- Six C13 outlets in a row for a rack power strip; 40,000 a year.
- Datum: middle of the row, on the panel's front face.
- Panel: 1 mm painted steel, cut-out 150.2 × 34.4 mm. It goes in from the front, without tools, and must not rattle.
- Outlets upright at 24.8 mm pitch, to IEC 60320: core 23 × 15.8 mm, 18 mm deep; pins 4 × 2 mm, live pins 14 mm apart, earth 4 mm to their left. Plug shrouds measure up to 30.5 × 22.5 mm.
- Behind each pin a sprung contact, loaded from the back: its U is 3.9 mm high and 4.8 mm long, its leaves are 4.4 mm wide. It must not follow a withdrawn pin.
- A rear plate, 147.4 × 31.2 mm, hooks on at x = -48.1, 1.5 and 51.1, above and below; hooks 3 mm wide, catching 12 mm ahead of the plate.
- 50 N push or pull on any outlet; 230 V; 35 °C room.

Mains contacts and spring latches in one piece call for a flame-retardant, tough plastic: PA6-GF30 V0, injection moulded. Two slides form the latches and hook windows from outside.

A 152 × 36 mm flange takes the push. Eight latches take the pull, placed so that every outlet lies between them. Each arm is 1.2 mm thick and bends 0.8 mm at 11.2 mm from its root: 1.5 × 1.2 × 0.8 / 11.2² = 1.1% strain. The catches slope 18 degrees and wedge on the panel, so paint thickness causes no rattle. The cost is some reliance on friction, so the 50 N pull is to be tested. Ribs at the ends take up the play along the row.

The grooves are 31.6 × 23 mm at the mouth, so the largest shroud enters. Pockets hollow the cores and keep the walls even. In each contact cavity a rounded groove centres the U, and a ledge 4.9 mm from the back stops it when a pin is pulled.

CAD program (CadQuery, mm):

```python
"""Outlet bank."""

import cadquery as cq
from math import radians, tan

SHEET = 1
DRAFT = 0.5
WAYS, PITCH = 6, 24.8
OUTLETS = [(i - (WAYS - 1) / 2) * PITCH for i in range(WAYS)]
BEZEL_L, BEZEL_H, BEZEL_T, BEZEL_R, BEZEL_EDGE = 152, 36, 3, 0.8, 0.3
CORE = (15.8, 23, 5, 3)  # width, height, chamfer and corner radius
GROOVE = (23, 31.6, 6, 4.5)  # a sheet E shroud of 22.5 x 30.5 goes home, past the end latches, which lie in its walls
CORE_L = 18
POLES = {"line": (2, 7), "earth": (-2, 0), "neutral": (2, -7)}
PINS = [(x + u, v) for x in OUTLETS for u, v in POLES.values()]
SLOT_W, SLOT_H = 5, 2.4  # for pins of 4 x 2
WALL, SKIN, ROOT_R = 1.5, 1.2, 0.4
BANK_L, BANK_H = (WAYS - 1) * PITCH + GROOVE[0] + 2 * SKIN, GROOVE[1] + 2 * SKIN
BANK_BACK = CORE_L + WALL - BEZEL_T
PLAY = 0.4  # of a moulding in its cut-out
BANK_CUT_L = BANK_L + 2 * PLAY
BANK_CUT_R = 0.5
CRUSH_R, CRUSH_L, CRUSH_PITCH = 0.7, 8, 12  # ribs that wedge a bank between the ends of its cut-out
CAVITY_W, CAVITY_H, CAVITY_R = 5.2, 5.2, 0.5  # room for a contact's leaves
FIT = 0.3  # of a contact in its groove
LEDGE_W, LEDGE_T, FLOAT = 2.4, 1, 0.1  # the contacts' stop, and their end play
CORE_POCKET = [(-6.4, 4.3), (-2.1, 4.3), (-2.1, 9.7), (-2.6, 9.7), (-6.4, 5.9)]
EARTH_POCKETS = [(5.2, 2.6, 6), (-5.4, 2, 3)]  # x, width, height
WEBS = [x + PITCH / 2 for x in OUTLETS[:-1]]
WEB_POCKET = [(-1.2, GROOVE[1] / 2), (0.6, 10.8), (5.6, GROOVE[1] / 2)]
END_POCKET = [(1.4, GROOVE[1] / 2), (1.4, 11.6), WEB_POCKET[2]]
LATCHES = [OUTLETS[0] - 1.5, *[x + 2 for x in WEBS[1::2]], OUTLETS[-1] + 3]  # above and below
LATCH_W, SLIT, LATCH_L, BARB, RAMP = 4, 1.1, 12, 1, 4
CATCH_ANGLE = 18  # the painted panel holds each latch 0.2 back on this slope, so that it clamps
CATCH = SHEET + BARB * tan(radians(CATCH_ANGLE))  # depth of a barb's tip
HOOKS = [x + 1.5 for x in WEBS[::2]]
HOOK_W = 3
HOOK_L = 12
HOOK_RAMP = 2.5
STRIP = 0.65
STRIP_R = 1.3
BOX_H, BOX_L, SPINE_X = 2 * (STRIP + STRIP_R), 4.8, 2.5  # a U about SPINE_X; 3 stays clear between poles


def keyed(width, height, cut, radius):
    """C13 outline: chamfered on the earth side, rounded on the other."""
    return (
        cq.Sketch()
        .rect(width, height)
        .vertices("<X")
        .chamfer(cut)
        .reset()
        .vertices(">X")
        .fillet(radius)
        .reset()
    )


def groove():
    """The room for a C14 plug's shroud, round the core."""
    core = (
        cq.Workplane("XY", origin=(0, 0, BEZEL_T - CORE_L))
        .placeSketch(keyed(*CORE))
        .extrude(CORE_L, taper=DRAFT)
    )
    room = (
        cq.Workplane("XY", origin=(0, 0, BEZEL_T))
        .placeSketch(keyed(*GROOVE))
        .extrude(-CORE_L, taper=DRAFT)
        .cut(core)
    )
    root = room.faces("<Z").val().outerWire().Edges()
    return room.newObject(root).fillet(ROOT_R)


def outlet_cavities():
    """Three contact cavities, and pockets that keep the core's walls even"""
    seat = (BOX_H + FIT) / 2
    back = cq.Plane(origin=(0, 0, -BANK_BACK))
    outline = (
        cq.Sketch()
        .push(list(POLES.values()))
        .rect(CAVITY_W, CAVITY_H)
        .reset()
        .vertices()
        .fillet(CAVITY_R)
        .reset()
    )
    for x, width, height in EARTH_POCKETS:
        outline = outline.push([(x, 0)]).rect(width, height).reset()
    cavities = cq.Workplane(back).placeSketch(outline.clean()).extrude(CORE_L, taper=DRAFT)
    pockets = (
        cq.Workplane(back)
        .polyline(CORE_POCKET)
        .close()
        .extrude(CORE_L, taper=DRAFT)
        .mirror("XZ", union=True)
    )
    seats = (  # grooves that centre each contact's U
        cq.Workplane(back)
        .pushPoints([(x + SPINE_X, y) for x, y in POLES.values()])
        .circle(seat)
        .extrude(CORE_L, taper=DRAFT)
    )
    spread = 2 * CORE_L * tan(radians(DRAFT))
    ledges = (  # ribs that stop each contact by its spine
        cq.Workplane("XY", origin=(0, 0, BOX_L + FLOAT - BANK_BACK + CORE_L))
        .pushPoints([(x + SPINE_X + BOX_H / 2, y) for x, y in POLES.values()])
        .rect(LEDGE_W + spread, LEDGE_T + spread)
        .extrude(-CORE_L, taper=DRAFT)
    )
    return cavities.union(pockets).union(seats).cut(ledges)


def web_pockets():
    """Pockets behind the chamfers, in which latches and hooks bend"""
    room = cq.Workplane("XY", origin=(0, 0, -BANK_BACK))
    for x in WEBS:
        room = room.polyline([(x + u, v) for u, v in WEB_POCKET]).close()
    room = room.polyline([(WEBS[0] - PITCH + u, v) for u, v in END_POCKET]).close()
    return room.extrude(CORE_L, taper=DRAFT).mirror("XZ", union=True)


def barb_line(wall):
    """A latch's barb on a wall at that distance: sloped catch, tip and ramp"""
    return [(wall, -SHEET), (wall + BARB, -CATCH), (wall + BARB, -CATCH - 0.5), (wall, -CATCH - RAMP)]


def barbs():
    """Two wedges on a bank's latches, which catch behind the panel"""
    inside = (BANK_H - SKIN) / 2
    return (
        cq.Workplane("YZ")
        .polyline([(inside, -SHEET), *barb_line(BANK_H / 2), (inside, -CATCH - RAMP - 1)])
        .close()
        .extrude(LATCH_W / 2, both=True)
        .mirror("XZ", union=True)
    )


bank = (
    cq.Workplane("XY")
    .placeSketch(cq.Sketch().rect(BEZEL_L, BEZEL_H).vertices().fillet(BEZEL_R).reset())
    .extrude(BEZEL_T, taper=DRAFT)
    .faces(">Z")
    .edges()
    .chamfer(BEZEL_EDGE)
)
body = (
    cq.Workplane("XY")
    .placeSketch(cq.Sketch().rect(BANK_L, BANK_H).vertices().fillet(BANK_CUT_R + 0.1).reset())
    .extrude(-BANK_BACK, taper=DRAFT)
)
crush_rib = cq.Solid.makeCone(0.1, CRUSH_R, CRUSH_L, cq.Vector(0, 0, -CRUSH_L))
crush_ribs = (
    cq.Workplane("XY")
    .rarray(BANK_CUT_L - 2 * CRUSH_R, CRUSH_PITCH, 2, 2)
    .eachpoint(lambda loc: crush_rib.moved(loc))
)
bank = bank.union(body).union(crush_ribs)

shroud_room, contact_room = groove(), outlet_cavities()
for x in OUTLETS:
    bank = bank.cut(shroud_room.translate((x, 0, 0))).cut(contact_room.translate((x, 0, 0)))
slots = (
    cq.Workplane("XY", origin=(0, 0, BEZEL_T))
    .pushPoints(PINS)
    .rect(SLOT_W, SLOT_H)
    .extrude(-WALL)
)
bank = bank.cut(slots).cut(web_pockets())

for side in (-1, 1):  # slits round the latches, windows for the retainer's hooks
    inner = cq.Plane(
        origin=(0, -side * (GROOVE[1] / 2 - 0.2), 0), xDir=(1, 0, 0), normal=(0, -1, 0)
    )
    tongues = (
        cq.Workplane(inner)
        .pushPoints([(x, -SHEET - LATCH_L / 2) for x in LATCHES])
        .rect(LATCH_W, LATCH_L)
        .extrude(side * 2 * SKIN)
    )
    slits = (
        cq.Workplane(inner)
        .pushPoints([(x, -(SHEET + LATCH_L) / 2) for x in LATCHES])
        .rect(LATCH_W + 2 * SLIT, SHEET + LATCH_L)
        .extrude(side * 2 * SKIN)
        .cut(tongues)
    )
    windows = (
        cq.Workplane(inner)
        .pushPoints([(x, HOOK_L - FLOAT - BANK_BACK + (HOOK_RAMP + 1) / 2) for x in HOOKS])
        .rect(HOOK_W + SLIT, HOOK_RAMP + 1)
        .extrude(side * 2 * SKIN)
    )
    bank = bank.cut(slits).cut(windows)

wedges = barbs()
for x in LATCHES:
    bank = bank.union(wedges.translate((x, 0, 0)))

result = bank
```
